In a mower's height drive this gear turns the lifting screw. A PA6 pinion with 30 teeth, module 1, 20 degree pressure angle and 7 mm width drives it with 0.18 N m; its axis is 35 mm from the screw's. The pinion's teeth are 0.15 mm thinner than nominal. The screw has a knurled seat, 6 mm across, that runs 11 mm down from a shoulder; a push-on washer goes on below the gear. A fixed plastic boss, 12.7 mm across with a 7.3 mm hole, ends 0.3 mm above that shoulder, and the gear must take the screw's upward pull against it, 180 N at most. Nothing else stands within 28 mm of the axis. The room is closed and dry, and the drive runs a few times a day. 6,000 a year.

Centre distance and pinion settle the teeth: 2 × 35 − 30 = 40 at module 1, which makes the gear 42 mm across. I match the pinion's 7 mm width. The tooth force is 0.18 N m / 15 mm = 12 N, under 5 MPa at the tooth root, so plastic will do. Acetal runs well against PA6 without grease, and moulding gives the teeth at no extra cost.

The hub is also a thrust bearing. It is 11 mm across, so its top face meets the boss on a ring of 53 mm²; 180 N is 3.4 MPa there. Both faces are hollowed 2.3 mm deep between hub and rim. That leaves a 2.4 mm web and walls of similar thickness, which shrink evenly and keep the gear round. The 5.92 mm bore presses onto the knurl. The teeth are 0.15 mm thin, which with the pinion gives 0.3 mm of backlash.

The part in build123d (millimetres):

```python
"""Screw gear."""

import math
from build123d import *

DRAFT = 1.0
RUNNING = 0.3  # the backlash between gear and pinion, half of it taken from each one's teeth
GEAR_SEAT_D = 6
MODULE = 1
GEAR_TEETH = 40
GEAR_WIDTH = 7


def slope(angle=DRAFT):
    return math.tan(math.radians(angle))


def peg(at, d, z0, z1, draft=0.0):
    """A round peg or hole, d across at z0, which narrows toward z1 by the draft."""
    plane = Plane((at[0], at[1], z0), x_dir=(1, 0, 0), z_dir=(0, 0, z1 - z0))
    high = abs(z1 - z0)
    return Solid.make_cone(d / 2, d / 2 - high * slope(draft), high, plane) if draft else Solid.make_cylinder(d / 2, high, plane)


def turned(profile, at=(0, 0)):
    """A half section (radius, z), revolved about an upright axis."""
    return Pos(at[0], at[1]) * Solid.revolve(Face(Wire.make_polygon([(r, 0, z) for r, z in profile])), 360, Axis.Z)


def toothed(teeth, backlash=RUNNING):
    """An involute spur gear's outline, with a tooth on +x."""
    pitch = MODULE * teeth / 2
    base, root, tip = pitch * math.cos(math.radians(20)), pitch - 1.25 * MODULE, pitch + MODULE
    involute = lambda r: math.sqrt(max(r * r / base / base - 1, 0)) - math.acos(min(base / r, 1))
    half = lambda r: (math.pi * MODULE / 2 - backlash / 2) / (2 * pitch) + involute(pitch) - involute(r)
    flank = lambda k, s: [Vector(r, 0).rotate(Axis.Z, 360 * k / teeth + s * math.degrees(half(r))) for r in (root, pitch - 0.4 * MODULE, pitch + 0.3 * MODULE, tip)]
    edges = []
    for k in range(teeth):
        up, down = flank(k, -1), flank(k, 1)[::-1]
        edges += [Edge.make_spline(up), Edge.make_line(up[-1], down[0]), Edge.make_spline(down), Edge.make_line(down[-1], flank(k + 1, -1)[0])]
    return Face(Wire(edges))


teeth = GEAR_TEETH
bore = peg((0, 0), GEAR_SEAT_D - 0.08, 0, GEAR_WIDTH)

with BuildPart() as gear:
    extrude(toothed(teeth), GEAR_WIDTH, dir=(0, 0, 1))
    rim = MODULE * teeth / 2 - 3.4
    add([turned([(5.5, z0), (rim, z0), (rim - 0.2, z1), (5.7, z1)]) for z0, z1 in ((0, 2.3), (GEAR_WIDTH, GEAR_WIDTH - 2.3))], mode=Mode.SUBTRACT)
    add(bore, mode=Mode.SUBTRACT)

result = gear.part
```
